Each side of a welding robot's forearm has a belt drive that needs a stiff, spatter-proof cover, and one design should serve left and right: 3,000 a year. Measure x toward the tool from the wrist's cross axis, and heights from the forearm's centre line. The side face is 92 mm high, starts at x = −341 and ends in a 46 mm radius about x = 6. It has M4 threads, 10 mm deep, at (−332, ±37), (−222, ±37), (−70, ±37) and (46, 0). Open in the face are a window from x = −320 to −124, 60 mm high, and an 81 mm round recess about x = 0. Pulleys up to 38 mm across stand 12.5 mm out of the face, at x = 0 and at −169 on one side or −273 on the other. Round this second pulley the window is 69 mm high over a length of 52 mm. In the recess, eight M3 screw heads on a 73 mm circle come level with the face.

One die serves 3,000 covers a year, so I choose pressure die casting in A380. It gives the raised panel, the screw seats and the holes with no machining. Paint follows.

The cover is symmetrical about its long centre line, so the same casting fits both sides. Its 5 mm flange has the outline of the forearm's face. A raised panel, 16 mm high overall, runs the length of the longer belt. The hollow is 13.5 mm deep under a 2.5 mm top, so the pulleys clear it by 1 mm. A flat flange would have no clearance over six of the M3 heads in the recess, and a head that stands slightly proud would hold the cover off the face. So the underside is sunk by 0.5 mm within an 80 mm circle about x = 0. This covers the heads, which reach out to a 78.5 mm circle, and stays inside the 81 mm recess, so it takes away none of the cover's seat on the face.

Everything tapers for the die: 3° on the flange, 4° in the hollow and the sunk circle, and 2° in the holes. The holes narrow from 4.9 to about 4.55 mm, so they still pass an M4. Round seats sunk through the sloping panel let the heads bear on the flange. An M4 × 12 screw enters its thread by 7 mm.

CAD program (CadQuery, mm):

```python
"""Forearm cover. The wrist's cross axis is at x = 650, y is the height from the forearm's centre line, and z = 0 lies on the forearm's face."""

import math
import cadquery as cq


def both(*spots):
    """Each spot and its mirror image across the first axis."""
    return [(u, side * v) for u, v in spots for side in (1, -1)]


FOREARM_LENGTH = 650
CLEAR = {3: 3.4, 4: 4.5, 5: 5.5, 6: 6.6, 8: 9, 10: 11, 16: 18}
FORE_H = 46
FORE_START = 309
FORE_NOSE = FOREARM_LENGTH + 6
FORE_WINDOW = (330, 526, 60)
COVER_SPOTS = both((318, 37), (428, 37), (580, 37)) + [(FOREARM_LENGTH + 46, 0)]
COVER_FLANGE, COVER_H, COVER_WALL, COVER_CROWN, COVER_ROOM = 5, 16, 2.5, (39, 32), 29.5
HEAD_RELIEF = (80, 0.5)  # over the M3 heads in the forearm's recess: diameter and depth


def outline(z, rear, nose, height, corner):
    """A flat rear with rounded corners, straight flanks and a half-round nose."""
    return (
        cq.Workplane("XY", origin=(0, 0, z))
        .moveTo(nose, -height)
        .threePointArc((nose + height, 0), (nose, height))
        .lineTo(rear + corner, height)
        .tangentArcPoint((rear, height - corner), relative=False)
        .lineTo(rear, corner - height)
        .tangentArcPoint((rear + corner, -height), relative=False)
        .close()
    )


def forearm_side(corner=10):
    """The outline of a cheek and its cover."""
    return outline(0, FORE_START, FORE_NOSE, FORE_H, corner)


def crown(radius, z):
    """The outline of the raised panel over a belt."""
    return outline(z, FORE_WINDOW[0] + 32 - radius, FOREARM_LENGTH, radius, radius - 14)


def screw_holes(diameter, top, bottom, draft):
    """Round tools at the cover's screws; they narrow downwards by the draft."""
    height = top - bottom
    low = diameter / 2 - height * math.tan(math.radians(draft))
    tool = cq.Solid.makeCone(low, diameter / 2, height)
    return (
        cq.Workplane("XY", origin=(0, 0, bottom))
        .pushPoints(COVER_SPOTS)
        .eachpoint(lambda loc: tool.moved(loc))
    )


def forearm_cover_body():
    flange = forearm_side().extrude(COVER_FLANGE, taper=3).faces(">Z").edges().fillet(1.5)
    slope = math.degrees(math.atan2(COVER_CROWN[0] - COVER_CROWN[1], COVER_H - COVER_FLANGE))
    panel = (
        crown(COVER_CROWN[0], COVER_FLANGE)
        .extrude(COVER_H - COVER_FLANGE, taper=slope)
        .faces(">Z").edges().fillet(3)
    )
    return (
        flange.union(panel)
        .cut(screw_holes(9.5, COVER_H, COVER_FLANGE, 3))
        .cut(screw_holes(CLEAR[4] + 0.4, COVER_FLANGE, 0, 2))
    )


def forearm_cover_room():
    return (
        crown(COVER_ROOM + 1, 0)
        .extrude(COVER_H - COVER_WALL, taper=4)
        .faces(">Z").edges().fillet(1)
    )


head_relief = (
    cq.Workplane("XY")
    .center(FOREARM_LENGTH, 0)
    .circle(HEAD_RELIEF[0] / 2)
    .extrude(HEAD_RELIEF[1], taper=4)
)

result = forearm_cover_body().cut(forearm_cover_room()).cut(head_relief)
```
